Two of these plates, one on each side of a 10 mm wide arm, make a landing leg of a quadcopter; the yearly need is 4,800. Take the motor's axis and the arm's underside as datum, x outward along the arm and y up, in mm. The arm is 4 thick and offers two tabs, each 6 long, centred at x = -41 and -31 and standing out 2.5; round spacers with M3 threads tie the plates together at (-36.5, 13), (-18, -20) and (1, -52.9), and the lower two also carry a soft foot that meets the ground at (2, -62). A hard landing puts 80 N upward and 40 N of skid on each leg.

The tabs decide the material. They are only 10 mm apart, while the foot lands 33 mm outside the nearer one and 64 mm below their middle. One plate's share, 40 N up and 20 N sideways, puts (40 x 33 + 20 x 64) / 10 = 260 N on the far tab and 300 N on the nearer. Only 3.1 mm of web is left between the slots. I estimate about 240 MPa at the edges of their corner reliefs, still to be tested: too much for a plastic laminate, half the yield of 7075-T6.

The plate is 2.5 mm thick, flush with the tabs' ends, and routed from sheet. The slots have 0.2 mm of play, and round reliefs in their corners let square tabs seat. The strut leans 30 degrees to bring the foot under the motor. Two windows lighten it; beside the upper one the bending stress is about 31 MPa.

The model, in CadQuery:

```python
"""Leg plate."""

from math import cos, radians, sin
import cadquery as cq

BOTTOM_T = 4
CORNER_R = 1.2  # a 2 mm router bit, 1 mm in radius, can sweep round it
M3_CLEAR = 3.2
LEG_T, LEG_LEAN = 2.5, 30
LEG_KNEE, LEG_TOP_SCREW, LEG_SCREW_PITCH = (-18, -20), (-36.5, 13), 38
TABS, TAB_W, TAB_PLAY = (-41, -31), 6, 0.2


def polar(r, angle, centre=(0, 0)):
    return centre[0] + r * cos(radians(angle)), centre[1] + r * sin(radians(angle))


def outline(corners, r=0):
    """A plate with corners rounded to r; a corner (x, y, radius) has its own."""
    plate = cq.Workplane("XY").polyline([p[:2] for p in corners]).close().extrude(LEG_T)
    for x, y, *own in corners:
        if radius := own[0] if own else r:
            plate = plate.edges(cq.selectors.NearestToPointSelector((x, y, LEG_T / 2))).fillet(radius)
    return plate


def on_leg(along, across=0):
    """A point of a leg, measured from its middle screw."""
    return polar(across, LEG_LEAN, polar(along, LEG_LEAN - 90, LEG_KNEE))


LEG_SCREWS = [LEG_TOP_SCREW, LEG_KNEE, on_leg(LEG_SCREW_PITCH)]
TAB_CENTRES = [(u, BOTTOM_T / 2) for u in TABS]

result = (
    outline([(-48, -7), (-48, 5), (-42.5, 8.5, 3), (-42, 17.5, 5), (*on_leg(-38.5, 7.6), 7), (*on_leg(43.5, 5.3), 2.5),
             (*on_leg(43.5, -5.3), 2.5), (*on_leg(-19.1, -7.1), 4)], 2)
    .cut(outline([on_leg(5.5, -2.8), on_leg(7.5, 2.8), on_leg(33, 2.2), on_leg(33, -2.2)], 1.5))
    .cut(outline([on_leg(-16, -3.3), on_leg(-12.5, 3.3), on_leg(-4.8, 3.2), on_leg(-6.5, -3.2)], CORNER_R))
    .pushPoints(TAB_CENTRES)
    .rect(TAB_W + TAB_PLAY, BOTTOM_T + TAB_PLAY)
    .cutThruAll()
    .pushPoints(TAB_CENTRES)
    .rect(TAB_W + TAB_PLAY - 1.5, BOTTOM_T + TAB_PLAY - 1.5, forConstruction=True)
    .vertices()
    .circle(1.1)  # corner reliefs
    .cutThruAll()
    .pushPoints(LEG_SCREWS)
    .circle(M3_CLEAR / 2)
    .cutThruAll()
)
```
